A bridge over a flower bed is raised and lowered on two telescoping columns. This is the moving outer member, fixed to the bridge; the inner member, a 90 mm square steel tube with a lead screw inside, hangs from above. 20 a year.

Heights from the lower end:
- Guide screws, M16, bear on all four sides of the inner tube, 32 mm either side of centre, at 1,025 and 1,460. Threaded bosses for them are welded outside.
- A flange for the bridge, 196 x 90 mm, is welded inboard, centred at 398; a lug, 48 mm high, for a stay that braces the column across the bed, inboard at 740.
- Outboard: M12 switches at 25 (centre) and 985 (24 mm off centre), and access for a grease gun at 865.
- The mouth is at 1,490. A flange for its wiper, 124 mm square, is welded round it. A foot plate, 110 mm square, is welded under the lower end and carries the lead screw's bearing.
- The roof's opening is 106 mm wide.
- Bending: 750 N m at the lower guides, and at most 1,000 N m at the flange.
- Damp air, no repainting. Ordinary tube tolerances must do.

The screws take up the tube's errors, so it needs no machined bore. I use a 100 mm square S235 tube with a 2 mm wall: it leaves 3 mm all round the inner one and passes the roof's opening.

The weakest section is at the lower guides, where eight 17 mm holes lie at one height. They cut the section modulus from about 24,400 to 15,000 mm³, and 750 N m gives 50 MPa. At the flange the full section bears 1,000 N m with 41 MPa. S235 has ample reserve, so 2 mm is enough for the tube as a whole.

It is not enough under the stay's lug. If the stay takes the 1,000 N m, it pulls with 2.9 kN, as the lug stands 342 mm above the flange. That force meets the middle of a wall 96 mm wide. Spread over 144 mm of height, and with the wall's edges held, it would still bend the bare wall with about 365 MPa, well over the 235 MPa at which S235 yields. So a steel plate 90 mm square and 6 mm thick is welded all round to the tube under the lug, and leads the pull to the side walls; it bears the pull with about 120 MPa. A 10 mm hole, drilled first through the tube's wall behind the plate, vents the lap, as damp sealed in there could burst it in the zinc bath. I ask the lug's designer to make it 6 mm shorter, 29 mm from its foot to the middle of its hole, so that the hole stays in place.

Steel suits the many welds: sixteen bosses, flange, the lug's plate, switch bosses, foot plate and mouth flange go on a thin wall and the whole is then galvanised, inside as well.

The tube is sawn to 1,490 mm and drilled in a jig. The guide holes are 1 mm larger than the screws, so the threads in the bosses alone place them. The outboard face also has two 12.5 mm holes for the switches and a 20 mm hole for the grease gun. The inboard face has the 10 mm vent, at 740.

The model, in build123d:

```python
"""Outer upright, with the plate under the stay's lug. The solid's lower end lies on z = 0, and -x is outboard; the heights below are the bridge's, in which the lower end is at 870."""

from build123d import *

OUTER = 100
STEEL_WALL = 2
STEEL_R = 5
FOOT_Z, MOUTH_Z = 870, 2360
LIFT = (-200, 800)
INNER_FOOT = FOOT_Z + LIFT[1]  # the inner tube's end, which is the upper stop
GUIDE_PAD_Z = (INNER_FOOT - LIFT[0] + 25, MOUTH_Z - 30)
GUIDE_PAD_AT = (-32, 32)
GUIDE_PAD_D = 16
NUT_Z = INNER_FOOT + 25  # underside of the plate in the inner tube that carries the lead screw's nut
NIPPLE_Z, GREASE_HOLE = NUT_Z + 40, 20  # at lift 0 a hole in both tubes lines up with the nut's nipple and wear gap
LIMIT_Z = (FOOT_Z + 25, INNER_FOOT - LIFT[0] - 15)
LIMIT_Y = (0, 24)  # the switch for the lowest lift stands beside the track of the grease hole
STAY_Z, STAY_PLATE, STAY_PLATE_T, VENT = 1610, 90, 6, 10  # the plate leads the stay's pull to the side walls
X, Y, Z = Vector(1, 0, 0), Vector(0, 1, 0), Vector(0, 0, 1)
ON_BASE = (Align.CENTER, Align.CENTER, Align.MIN)


def box_section(plane, w, h, wall, r=0):
    with BuildSketch(plane) as section:
        if r:
            RectangleRounded(w, h, r)
            RectangleRounded(w - 2 * wall, h - 2 * wall, r - wall, mode=Mode.SUBTRACT)
        else:
            Rectangle(w, h)
            Rectangle(w - 2 * wall, h - 2 * wall, mode=Mode.SUBTRACT)
    return section.sketch


def boss(d, length, way, points, mode=Mode.ADD):
    with Locations(*[Plane(Vector(p), z_dir=way) for p in points]):
        Cylinder(d / 2, length, align=ON_BASE, mode=mode)


def drill(d, depth, way, points):
    boss(d, depth, way, points, Mode.SUBTRACT)


def guide_pads(way):
    """Where the guide screws pass the face of the outer tube that looks that way."""
    return [way * (OUTER / 2) + Z.cross(way) * at + Z * z for z in GUIDE_PAD_Z for at in GUIDE_PAD_AT]


with BuildPart() as tube:
    extrude(box_section(Plane.XY, OUTER, OUTER, STEEL_WALL, STEEL_R), MOUTH_Z - FOOT_Z)
    for way in (X, Y, -X, -Y):
        drill(GUIDE_PAD_D + 1, STEEL_WALL, -way, [at - Z * FOOT_Z for at in guide_pads(way)])
    drill(12.5, STEEL_WALL, X, [(-OUTER / 2, y, z - FOOT_Z) for y, z in zip(LIMIT_Y, LIMIT_Z)])
    drill(GREASE_HOLE, STEEL_WALL, X, [(-OUTER / 2, 0, NIPPLE_Z - FOOT_Z)])
    with Locations((OUTER / 2, 0, STAY_Z - FOOT_Z)):  # welded on all round
        Box(STAY_PLATE_T, STAY_PLATE, STAY_PLATE, align=(Align.MIN, Align.CENTER, Align.CENTER))
    drill(VENT, STEEL_WALL, X, [(OUTER / 2 - STEEL_WALL, 0, STAY_Z - FOOT_Z)])  # through the tube's wall only; vents the lap for galvanising

result = tube.part
```
